- Floor and front wall of a drone's exchangeable battery. The housing must be rated V-0.
- Datum: centre of the pack's lower front edge; y aft, z up. The deck below rises 4° aft; the front seam leans 31.5° forward.
- Outer shell, bonded on: inside half width 27.8 at y 5 and 21.5 at y 55, end at y 62.3.
- Two stacked cells, 35.5 × 55 × 15 mm, 71 g: centre y 25.2, underside z 7.4 with an insulating sheet. Foam in front of them is squeezed to 1.5 mm.
- Protection board 29 × 24 × 0.8: centre y 37.8, underside z 4.6, 1.6 × 5 screws at x ±12, y 44.3. Its 15 × 3.4 plug points down at y 44.3 and meets its socket 3.1 mm before home.
- Deck guide bores: 2.7 mm, flared, at x ±13, y 9.3. A board lies under them at z −4.8. The deck is also open round the plug, 18 × 6.4 mm, and has 4 mm holes for screw bosses at x ±12, y 44.3.
- A latch each side at y 40.8, 11.6 wide, moves in to 5.6 mm from the outer skin and must stop there.
- 500,000 a year.

PC-ABS V0 bonds to a shell of its own kind. It meets the fire rating only in a grade that is listed V-0 at 0.9 mm or thinner, since the floor is no thicker; many grades are listed only from 1.5 mm. One moulding makes floor, front wall, cell cradle and guides.

The floor is 0.9 mm thick. A rim 3 mm high stands round it with 0.05 mm to the shell, which gives the adhesive a wall to hold. At each latch the rim is notched, and the notch's edge ends the latch's stroke.

Ribs at x 0 and ±15.2 carry the cells above the board, and rise before and behind them as stops. One more rib on each side stops them sideways. The middle rib steps down where the board begins and ends under its edge, so behind the cells only the outer two are stops.

Two pegs of 2.4 mm reach 4.85 mm below the seam. Their points enter the flared bores about 1.6 mm before the plug meets its socket, so the pegs do the aligning. Four low pads, 0.2 mm proud, rest on the deck instead of the whole floor, so a floor that sags by less than that doesn't rock on its middle. A twisted floor still can, as on any four feet, so the pads are trued in the mould once the first parts show their twist.

The part in build123d (millimetres):

```python
"""Battery tray, drawn where it sits in the drone: the brief's datum lies at x 0, y -15.3, z 54."""

import math
from functools import cache
from build123d import *

WALL = 0.9
DRAFT = 1
SEAM = 0.1  # gap between shells that meet
BOARD = 0.8
PILOT = 1.25
BOSS = 3.6
SCREW_LENGTH = 5
SKIN_LOW = (44, ((25.3, -74), (31.0, -26), (22.3, 47)), 51.2)
SKIN_HIGH = (79, ((18.8, -74), (23.5, -18), (18.8, 47)), 43.2)
ROOF = ((-73, 77.1), (-10, 79.3), (45, 78.7))  # y, z along the middle
CROWN, ROOF_EDGE, TAIL_CORNER = 600, 3.8, 9
NOSE_Y = -73.3
CHEEK = (-68.4, 58.7)
ELBOW = (-33.5, 43.9)
WAIST = (-15.3, 54)
TAIL = (48, 58.4)
NAPE = (-30.6, 79)  # top of the seam between nose cover and battery
LATCH_Y = 25.5
LATCH_SIZE = (11.6, 9)
LATCH_STOP = 5.6
PLUG_Y = 29
PLUG_SIZE = (15, 3.4)
CELL_SIZE = (35.5, 55, 7.5)
CELL_Y = 9.9
CELL_Z = 61.55
CELL_RIBS = (0, 15.2)
CELL_STOP_TOP = 74
INSULATOR = 0.175
FRONT_FOAM = (32, 12, 1.5)
PACK_BOARD_SIZE, PACK_BOARD_Y, PACK_BOARD_Z, PACK_SCREW = (29, 24), 22.5, 58.6, (12, PLUG_Y)
PEGS = (13, -6)
PEG_D = 2.4
PEG_LENGTH = 4.85
TRAY_FEET = (9, 38)
TRAY_RIM = 3.1
CUT, KEEP = Mode.SUBTRACT, Mode.INTERSECT


def tan(degrees):
    return math.tan(math.radians(degrees))


def along(a, b, at):
    """The second coordinate of the line from a to b, where the first is at."""
    return a[1] + (b[1] - a[1]) * (at - a[0]) / (b[0] - a[0])


def both(*points):
    """Each point and its mirror image on the right side."""
    return [(side * p[0], *p[1:]) for p in points for side in (1, -1)]


def outline(points, radius=0, inset=0, plane=Plane.XY):
    """A face through points, with round corners."""
    turn = sum(a[0] * b[1] - b[0] * a[1] for a, b in zip(points, [*points[1:], points[0]]))
    with BuildSketch(plane) as sketch:
        Polygon(*(points if turn > 0 else points[::-1]), align=None)
        if inset:
            offset(amount=-inset, kind=Kind.INTERSECTION)
        if radius:
            fillet(sketch.vertices(), radius)
    return sketch.sketch.face()


def oblong(width, height, radius, plane=Plane.XY, at=(0, 0)):
    with BuildSketch(plane) as sketch:
        with Locations(at):
            RectangleRounded(width, height, radius) if radius else Rectangle(width, height)
    return sketch.sketch.face()


def level(z):
    return Plane.XY.offset(z)


def across(points, half=60):
    """A side profile (y, z), drawn out to both sides."""
    return Solid.extrude(outline(points, plane=Plane.YZ.offset(-half)), (2 * half, 0, 0))


def post(x, y, z0, z1, d, draft=DRAFT):
    """A round post that is d across at its free end z1, and grows toward z0."""
    root = d / 2 + abs(z1 - z0) * tan(draft)
    plane = Plane((x, y, z0), x_dir=(1, 0, 0), z_dir=(0, 0, z1 - z0))
    return Solid.make_cone(root, d / 2, abs(z1 - z0), plane) if draft else Solid.make_cylinder(d / 2, abs(z1 - z0), plane)


def tapered(face, length, draft=DRAFT):
    return Solid.extrude_taper(face if length > 0 else -face, face.normal_at() * length, draft)


def flipped(plane):
    """The frame in which the mirrored piece stands on the right side."""
    other = lambda v: Vector(-v.X, v.Y, v.Z)
    return Plane(other(plane.origin), x_dir=other(plane.x_dir), z_dir=other(plane.z_dir))


def seam_z(y):
    return along(*((CHEEK, ELBOW) if y < ELBOW[0] else (ELBOW, WAIST) if y < WAIST[0] else (WAIST, TAIL)), max(y, CHEEK[0]))


def skin_x(y, z):
    """Half the width of the upper skin."""
    def on_arc(points):
        arc = Edge.make_three_point_arc(*[(*p, 0) for p in points])
        return arc.arc_center.X + math.sqrt(arc.radius ** 2 - (y - arc.arc_center.Y) ** 2)
    return along(*[(height, on_arc(arc)) for height, arc, _ in (SKIN_LOW, SKIN_HIGH)], z)


def tail_y(z):
    return along((SKIN_LOW[0], SKIN_LOW[2]), (SKIN_HIGH[0], SKIN_HIGH[2]), z)


def plan(width, knots, z, inset):
    """A level section: an arc from knot to knot on each side, and round corners at the tail."""
    with BuildSketch(level(z)) as sketch:
        with BuildLine():
            for side in (1, -1):
                for a, b in zip(knots, knots[1:]):
                    ThreePointArc(*[(side * (width(y, z) - inset), y) for y in (a, (a + b) / 2, b)])
            for y in (knots[0], knots[-1]):
                Line(*both((width(y, z) - inset, y)))
        make_face()
        fillet(sketch.vertices().group_by(Axis.Y)[-1], TAIL_CORNER - inset)
    return sketch.sketch.face()


@cache
def upper_skin(inset=0.0):
    """Sides and roof from nose to tail."""
    with BuildPart() as skin:
        loft([plan(skin_x, (NOSE_Y - 5 - inset, tail_y(z) - inset), z, inset) for z in (40 - inset, 82)], ruled=True)
        with BuildSketch(Plane.YZ):
            with BuildLine():
                ridge = Edge.make_three_point_arc(*[(*p, 0) for p in ROOF])
                centre, radius = ridge.arc_center, ridge.radius - inset
                top = ThreePointArc(*[(y, centre.Y + math.sqrt(radius ** 2 - (y - centre.X) ** 2)) for y in (-90, -10, 60)])
                Polyline(top @ 1, (60, 95), (-90, 95), top @ 0)
            make_face()
        roof = Axis((0, 0, ROOF[1][1] - CROWN), (0, 1, 0))
        add(revolve(axis=roof, revolution_arc=8, mode=Mode.PRIVATE).rotate(roof, -4), mode=CUT)
        fillet([e for e in skin.faces().sort_by(Axis.Z)[-1].edges() if e.center().Y > NOSE_Y], ROOF_EDGE - inset)
    return skin.solid()


def nape_y(z):
    return along(WAIST[::-1], NAPE[::-1], z)


def behind_nape(shift=0.0):
    """All that lies behind the slanted seam between nose cover and battery."""
    return across([(nape_y(z) + shift, z) for z in (40, 90)] + [(80, 90), (80, 40)], 50)


def on_deck(low, high):
    """The layer between two heights above the battery's seam."""
    return across([(y, along(WAIST, TAIL, y) + h) for y, h in ((-40, low), (70, low), (70, high), (-40, high))], 55)


def latch_plane(side=1):
    """On the battery's side at its lower edge: x aft on the left and forward on the right, y up the wall, z out."""
    z = seam_z(LATCH_Y)
    point = lambda y, z: Vector(skin_x(y, z), y, z)
    aft, up = point(LATCH_Y + 5, seam_z(LATCH_Y + 5)) - point(LATCH_Y - 5, seam_z(LATCH_Y - 5)), point(LATCH_Y, z + 10) - point(LATCH_Y, z)
    plane = Plane(point(LATCH_Y, z), x_dir=aft, z_dir=aft.cross(up))
    other = flipped(plane)
    return plane if side > 0 else Plane(other.origin, x_dir=-other.x_dir, z_dir=other.z_dir)


def latch_upright(side, y0, y1, half, z0, z1, draft=0):
    """A block at a latch, upright as the moulds draw: y inward from the skin, z up from the seam."""
    latch = latch_plane(side)
    inward = Vector(0, 0, 1).cross(latch.x_dir).normalized()
    base = Plane(latch.origin, x_dir=latch.x_dir, z_dir=latch.x_dir.cross(inward)).offset(z0)
    section = lambda rise: Pos(0, 0, rise) * oblong(2 * (half + rise * tan(draft)), y1 - y0 + 2 * rise * tan(draft), 0, base, (0, (y0 + y1) / 2))
    return Solid.make_loft([section(rise).outer_wire() for rise in (0, z1 - z0)], True)


def cell_cradle():
    """Ribs under the cells, which rise as stops before, behind and beside them; the middle one steps down under the protection board."""
    fore, aft, side = CELL_Y - CELL_SIZE[1] / 2 - FRONT_FOAM[2], CELL_Y + CELL_SIZE[1] / 2 + 0.1, CELL_SIZE[0] / 2 + 0.1
    bed, board, lean = CELL_Z - INSULATOR, PACK_BOARD_Y - PACK_BOARD_SIZE[1] / 2 - 0.2, 12.5 * tan(DRAFT)
    front = [(-30, 53), (-30, CELL_STOP_TOP), (fore - lean, CELL_STOP_TOP), (fore, bed)]
    ends = [(board, bed), (board + 0.05, PACK_BOARD_Z), (board + 2, PACK_BOARD_Z), (board + 2.1, 53)], [(aft, bed), (aft + lean, CELL_STOP_TOP), (aft + 1.5, CELL_STOP_TOP), (aft + 5, 53)]
    with BuildPart() as ribs:
        for x, end in zip(CELL_RIBS, ends):
            add([tapered(oblong(WALL + 0.4, 90, 0, level(53), (u, 5)), CELL_STOP_TOP - 53, 0.52) & across([*front, *end]) for u in {x, -x}])
        for way in (1, -1):
            profile = outline([(way * x, z) for x, z in ((side, 53), (side + 0.35, CELL_STOP_TOP), (side + 1.4, CELL_STOP_TOP), (side + 5, 53))], plane=Plane.XZ.offset(20))
            add(tapered(oblong(60, WALL + 0.4, 0, level(53)), CELL_STOP_TOP - 53, 0.52) & Solid.extrude(profile, (0, 40, 0)))
        add(on_deck(0.5, 30) & behind_nape(0.6), mode=KEEP)
    return ribs.part


def under_tray():
    """Pointed pegs that steer the battery home, and the bosses of the protection board."""
    radius = PEG_D / 2
    peg = turned([(0, 0.5), (radius, 0.5), (radius - 0.05, 1.2 - PEG_LENGTH), (0.45, -PEG_LENGTH), (0, -PEG_LENGTH)])
    return [*[Pos(x, y, seam_z(y)) * peg for x, y in both(PEGS)], *[post(x, y, seam_z(y) + 0.5, PACK_BOARD_Z + BOARD - SCREW_LENGTH - 0.2, BOSS - 0.2) for x, y in both(PACK_SCREW)]]


@cache
def make_battery_tray():
    """Floor and front wall of the battery, with a rim that is bonded inside the shell."""
    mouth = (upper_skin(2 * WALL + 0.05) & on_deck(-5, TRAY_RIM)).faces().sort_by(Axis.Z)[-1]
    with BuildPart() as tray:
        add(upper_skin(WALL + 0.05))
        add(on_deck(SEAM, 40), mode=KEEP)
        add(behind_nape(SEAM), mode=KEEP)
        add([room & behind_nape(SEAM + 1.2 * WALL) for room in (on_deck(TRAY_RIM, 50), Solid.extrude(mouth, (0, 0, WALL + SEAM - TRAY_RIM)))], mode=CUT)
        add([cell_cradle(), *under_tray(), *[post(x, y, seam_z(y) + 0.5, PACK_BOARD_Z, BOSS, 0) for x, y in both(PACK_SCREW)]])
        add([post(x, y, 50, 60, 3, 0) & on_deck(-0.1, 0.5) for x, y in both(TRAY_FEET, (PEGS[0] + 5, PEGS[1] + 2))])
        add([latch_upright(side, -2, LATCH_STOP, LATCH_SIZE[0] / 2 + 0.4, -1, TRAY_RIM + 1) for side in (1, -1)], mode=CUT)
        add([post(x, y, 50, 60, PILOT, 0) for x, y in both(PACK_SCREW)], mode=CUT)
        extrude(oblong(PLUG_SIZE[0] + 0.4, PLUG_SIZE[1] + 0.4, 0.3, level(50), (0, PLUG_Y)), 10, mode=CUT)
    return tray.part


def turned(points):
    """A profile (radius, z), revolved about z."""
    return Solid.revolve(outline(points, plane=Plane.XZ), 360, Axis.Z)


result = make_battery_tray()
```
